A greased toy gearbox raises and lowers a robot's body by half turns of one slow shaft, which also works the position switch. Distances run from the joint of the case halves, positive to the left. The right wall has a 4.2 mm bearing hole from -12.6 to -15.2 mm. An output gear sits on the shaft from -3.0 to 6.9 mm, and a crank goes on from outside after closing, from 7.0 to 14.2 mm, held by a 2.2 mm tapping screw. The crank's hub is 8.2 mm across and runs in the left wall. The switch's 3 mm wide leaf lies from -11.7 to -8.7 mm, with a nose of 1.2 mm radius. Its contacts meet when the nose's centre is 6.9 mm from the axis, and it can go to 9.0 mm. The switch must change over at both ends of the half turn. Stall torque is 0.44 N·m; 200,000 a year.

Gear and crank both slide on from the left, so the shaft grows thinner that way and ends in two flats, 4.4 mm apart on a 5.4 mm round. The flats carry torque without a separate key, and their slight taper serves as mould draft. A pilot hole in the end takes the crank's screw.

Where the crank starts, the flats are about 4.2 mm apart. Taken as a round of that size, 440 N·mm gives about 30 MPa of shear, which acetal bears. It also runs well in the plastic wall, on a 4 mm journal with a 6 mm shoulder that takes end thrust.

The cam is moulded on, 3 mm wide like the leaf. Its radius is 4.2 mm on one side and 7.2 mm on the other, which lifts the nose's centre to at most 8.4 mm. The two flanks are placed so that the leaf is halfway up one at each end of the half turn, where the contacts change over. The journal end is cored to keep the wall even.

The model, in build123d:

```python
"""Crank shaft. Its cam closes the position switch in robot form, and opens it half a turn later, in car form."""

import math
from build123d import *

DRAFT, PIN_DRAFT = 0.7, 0.55  # degrees, on every wall deeper than SHORT_WALL, and on posts and core pins
SHORT_WALL = 3
PILOT = 1.8
TORSO_FOOT, CHEST_PIVOT = (-62, 32.5), (-175, 16)
ROOF_PIVOT, NECK = (-6, 72.5), (-119.5, 58.5)
RISE = 90  # the torso's swing from car to robot
LEVER_R, LEVER_ANGLE, ROD_L = 14, 281, 30  # the lever on the roof's pivot, and the lift rod
DECK_Y, DECK_Z, DECK_SLOPE = -158, 36, 9
SHOULDER, ELBOW = (21, 3), (36, 35)
GUIDE_ROOT, GUIDE_END = (17, 21.5), (33.5, 52)  # a second link keeps each arm nearly straight
SHOULDER_LEVER_R, SHOULDER_LEVER_ANGLE = 10, 210
TORSO_CRANK_R, TORSO_CRANK_ANGLE = 8.5, 112  # the pin on the torso that works the slider
CASE_IN = 12.6
CASE_OUT = 14
KEY_D = 5.4
KEY_FLATS = 4.4
CAM_R, CAM_X, JOURNAL_D = (4.2, 7.2), (-11.7, -8.7), 4
OUTPUT_X = (-3, 1.4)
CRANK_SEAT = 14.2
LEAF_L = 16.5
LEAF_NOSE = 1.2
LEAF_STEM = 2.4
LEAF_SET = 6


def polar(origin, radius, angle):
    return origin[0] + radius * math.cos(math.radians(angle)), origin[1] + radius * math.sin(math.radians(angle))


def bearing(a, b):
    return math.degrees(math.atan2(b[1] - a[1], b[0] - a[0])) % 360


def turned(point, centre, angle):
    return polar(centre, math.dist(point, centre), bearing(centre, point) + angle)


def meet(a, from_a, b, from_b, side):
    """The point at those distances from a and b, left (1) or right (-1) of the line from a to b."""
    span = math.dist(a, b)
    return polar(a, from_a, bearing(a, b) + side * math.degrees(math.acos((from_a**2 + span**2 - from_b**2) / (2 * from_a * span))))


def swing(a, b, a2, b2):
    return (bearing(a2, b2) - bearing(a, b) + 180) % 360 - 180


def on_deck(point):
    v, w = turned(point, (DECK_Y, DECK_Z), -DECK_SLOPE)
    return v - DECK_Y, w - DECK_Z


def linkage(rise):
    """Where the four-bar and the left shoulder stand when the torso has risen by that angle."""
    pivot = turned(CHEST_PIVOT, TORSO_FOOT, -rise)
    neck = meet(pivot, math.dist(CHEST_PIVOT, NECK), ROOF_PIVOT, math.dist(ROOF_PIVOT, NECK), 1)
    pitch = swing(CHEST_PIVOT, NECK, pivot, neck)
    slide = on_deck(polar(CHEST_PIVOT, TORSO_CRANK_R, TORSO_CRANK_ANGLE - rise - pitch))[0] - FORK_V
    spread = 180 - math.degrees(math.asin((STUD_V + slide - SHOULDER[1]) / SHOULDER_LEVER_R)) - SHOULDER_LEVER_ANGLE
    elbow = turned(ELBOW, SHOULDER, spread)
    guide = meet(GUIDE_ROOT, GUIDE_L, elbow, math.dist(ELBOW, GUIDE_END), 1)
    return dict(pivot=pivot, neck=neck, pitch=pitch, roof=swing(ROOF_PIVOT, NECK, ROOF_PIVOT, neck), slide=slide, spread=spread, elbow=elbow, guide=guide, yaw=swing(ELBOW, GUIDE_END, elbow, guide))


TORSO_CRANK = polar(CHEST_PIVOT, TORSO_CRANK_R, TORSO_CRANK_ANGLE)
FORK_V = on_deck(TORSO_CRANK)[0]
STUD = polar(SHOULDER, SHOULDER_LEVER_R, SHOULDER_LEVER_ANGLE)
STUD_V = STUD[1]
GUIDE_L = math.dist(GUIDE_ROOT, GUIDE_END)
ROBOT = linkage(RISE)
LEVER_CAR = polar(ROOF_PIVOT, LEVER_R, LEVER_ANGLE)
LEVER_UP = turned(LEVER_CAR, ROOF_PIVOT, ROBOT["roof"])
CRANK_R = math.dist(LEVER_CAR, LEVER_UP) / 2  # car and robot are the crank's two dead centres
CRANK_ANGLE = bearing(LEVER_CAR, LEVER_UP)
CRANK_AT = polar(LEVER_UP, -(ROD_L + CRANK_R), CRANK_ANGLE)
LEAF_ROOT = (CRANK_AT[0] - LEAF_L, CRANK_AT[1] - CAM_R[0] - LEAF_NOSE - LEAF_STEM + 0.2)
LEAF_TIP = turned((CRANK_AT[0], LEAF_ROOT[1] + LEAF_STEM), LEAF_ROOT, -LEAF_SET)
CAM_FLANK = math.degrees(math.acos((CAM_R[0] + LEAF_NOSE) / math.dist(CRANK_AT, LEAF_TIP)))  # at each dead centre the leaf is halfway up a flank


def corners(points):
    """Each corner, anticlockwise, with its radius and the ways in and out."""
    if sum(a[0] * b[1] - a[1] * b[0] for a, b in zip(points, [*points[1:], points[0]])) < 0:
        points = points[::-1]
    spots = [Vector(p[0], p[1]) for p in points]
    return [(p, (*points[k], 0)[2], (p - spots[k - 1]).normalized(), (spots[(k + 1) % len(spots)] - p).normalized()) for k, p in enumerate(spots)]


def poly(points):
    arcs = []
    for p, radius, come, go in corners(points):
        reach = radius * math.tan(math.radians(come.get_angle(go)) / 2)
        arcs.append((p - come * reach, come, p + go * reach))
    edges = []
    for (start, way, end), (following, _, _) in zip(arcs, arcs[1:] + arcs[:1]):
        if (end - start).length > 1e-6:
            edges.append(Edge.make_tangent_arc(start, way, end))
        if (following - end).length > 1e-6:
            edges.append(Edge.make_line(end, following))
    return Face(Wire(edges))


def box(u0, u1, v0, v1, radius=0):
    return [(u0, v0, radius), (u1, v0, radius), (u1, v1, radius), (u0, v1, radius)]


def rect(u0, u1, v0, v1, radius=0):
    return poly(box(u0, u1, v0, v1, radius))


def disc(centre, diameter):
    return Face(Wire.make_circle(diameter / 2, Plane((*centre[:2], 0))))


def key(along, play=0):
    """A shaft's flatted end, that far from its root."""
    more = play - 2 * along * math.tan(math.radians(PIN_DRAFT))
    return flatted(KEY_D + more, KEY_FLATS + more)


def flatted(diameter, flats):
    """A circle with two flats, across v."""
    return (disc((0, 0), diameter) & rect(-diameter, diameter, -flats / 2, flats / 2)).face()


def sketch_plane(across, at):
    return Plane.XZ.offset(-at) if across == "y" else {"x": Plane.YZ, "z": Plane.XY}[across].offset(at) if isinstance(across, str) else across.offset(at)


def prisms(across, start, end, *sketches, taper=None):
    """The sketches extruded; they narrow toward the end by the draft."""
    base = sketch_plane(across, start)
    run = sketch_plane(across, end).origin - base.origin
    taper = DRAFT * (run.length > SHORT_WALL + 1e-6) if taper is None else taper
    solids = [Solid.extrude(base * sketch, run) for sketch in sketches]
    walls = lambda solid: [f for f in solid.faces() if abs(f.normal_at().dot(base.z_dir)) < 0.5]
    return [s.draft(walls(s), Plane(base.origin, z_dir=run), taper) for s in solids] if taper else solids


def pad(across, start, end, *sketches, taper=None, mode=Mode.ADD):
    add(prisms(across, start, end, *sketches, taper=taper), mode=mode)


def pocket(across, start, end, *sketches, taper=None):
    add(prisms(across, start, end, *sketches, taper=taper), mode=Mode.SUBTRACT)


def pilot(mouth, floor, *places):
    """Upright holes for tapping screws."""
    pocket("z", mouth, floor, *(disc(place, PILOT + 0.05) for place in places), taper=PIN_DRAFT)


low, high = CAM_R
corner = (low / math.sin(math.radians(CAM_FLANK)), 0)
flanks = poly([(*corner, low), *(polar(corner, 20, side * (180 - CAM_FLANK)) for side in (1, -1))])
with BuildPart() as shaft:
    pad("z", *CAM_X, (flanks & disc((0, 0), 2 * high)).face().rotate(Axis.Z, bearing(CRANK_AT, LEAF_TIP) + 90))
    pad("z", CAM_X[0], -CASE_IN + 0.1, disc((0, 0), 6))
    pad("z", -CASE_IN + 0.1, -CASE_OUT - 1, disc((0, 0), JOURNAL_D))
    pad("z", CAM_X[1], OUTPUT_X[0], disc((0, 0), 6.3))
    pad("z", OUTPUT_X[0], CRANK_SEAT, key(0), taper=PIN_DRAFT)
    pilot(CRANK_SEAT, 1, (0, 0))
    pocket("z", -CASE_OUT - 1, -0.5, disc((0, 0), 2.2), taper=PIN_DRAFT)

result = shaft.part
```
